Design the right-hand outer wall of a low cabinet on casters. It carries one side of three drawers and is seen from outside.

Datum: outer face, front line and lower edge of the wall; x runs inward.

- Floor panel: its top is at z = 26, with a flange 24 mm deep against the wall's inner face from y = 7 to 446.
- Back panel: its inner face is at y = 449.2, and it is joined to the wall.
- Lid: its downturned edge slips over the outer face from z = 568 to 580; the underside of its sheet is at z = 579.2. In front the wall must end at z = 568, below that edge.
- Front rail: its end is at x = 12.2, from z = 0 to 36.
- Drawer supports are welded inside at y = 81 and 398.5. Their faces are at x = 12, and the wall's front edge must not stand further in.
- A strip for lock pins, 20 x 262 mm, is welded inside at y = 43, z = 416.
- With a full drawer open, the front support takes about 270 N down and the rear one 120 N up.
- 4,000 needed each year.

The wall is loaded mostly in its own plane, where even thin sheet is stiff; what it needs is stiff edges and laps to weld. So it is 0.8 mm DC01, laser cut, folded, spot welded and powder coated.

- **Front edge:** a 12 mm face with a 6 mm return. It looks like a solid panel, hides the raw edge and ends level with the drawer supports.
- **Rear edge:** a 12 mm flange that the back laps over and is spot welded to.
- **Lower edge:** a 12 mm flange over 400 mm of the depth, with 2 mm reliefs at its ends so that it folds without tearing the corners.
- **Upper edge:** the folded edges stop at 568 mm, below the lid's rim. Between them a tongue 400 mm long rises to 578.4 mm, inside the rim, where it is welded. It stays 0.8 mm short of the lid's sheet, so the rim settles the height.

The model, in CadQuery:

```python
"""Right side. It is drawn with x running inward and then mirrored, so in the finished model inward is -x."""

import cadquery as cq

T = 0.8
R, RELIEF = 2 * T, 2  # outside of a bend, and the cut that frees it at a corner
LAP = 12
DEPTH = 450
BOTTOM = 44
TOP = 624
EDGE, RETURN = 12, 6  # face of top and walls, and how far it turns back
HEAD = TOP - EDGE
FOOT_L = 400


def wall_section(start, end):
    back = DEPTH - T
    return (
        cq.Workplane("XY")
        .workplane(offset=start)
        # outside of the sheet
        .moveTo(LAP, back)
        .lineTo(R, back)
        .tangentArcPoint((-R, -R))
        .lineTo(0, R)
        .tangentArcPoint((R, -R))
        .lineTo(EDGE - R, 0)
        .tangentArcPoint((R, R))
        .lineTo(EDGE, RETURN)
        # inside of the sheet
        .lineTo(EDGE - T, RETURN)
        .lineTo(EDGE - T, R)
        .tangentArcPoint((T - R, T - R))
        .lineTo(R, T)
        .tangentArcPoint((T - R, R - T))
        .lineTo(T, back - R)
        .tangentArcPoint((R - T, R - T))
        .lineTo(LAP, back - T)
        .close()
        .extrude(end - start)
    )


def make_left_side():
    # a bottom flange between reliefs, and a tongue that the top caps
    relief = cq.Workplane("XY", origin=(0, DEPTH / 2, 0)).box(2 * R, FOOT_L + 2 * RELIEF, 4 * R)
    tip = TOP - R - BOTTOM
    flange = (
        cq.Workplane("XZ", origin=(0, DEPTH / 2, 0))
        .moveTo(0, tip)
        .lineTo(0, R)
        .tangentArcPoint((R, -R))
        .lineTo(LAP, 0)
        .lineTo(LAP, T)
        .lineTo(R, T)
        .tangentArcPoint((T - R, R - T))
        .lineTo(T, tip)
        .close()
        .extrude(FOOT_L / 2, both=True)
    )
    return wall_section(0, HEAD - BOTTOM).cut(relief).union(flange)


result = make_left_side().mirror("YZ")
```
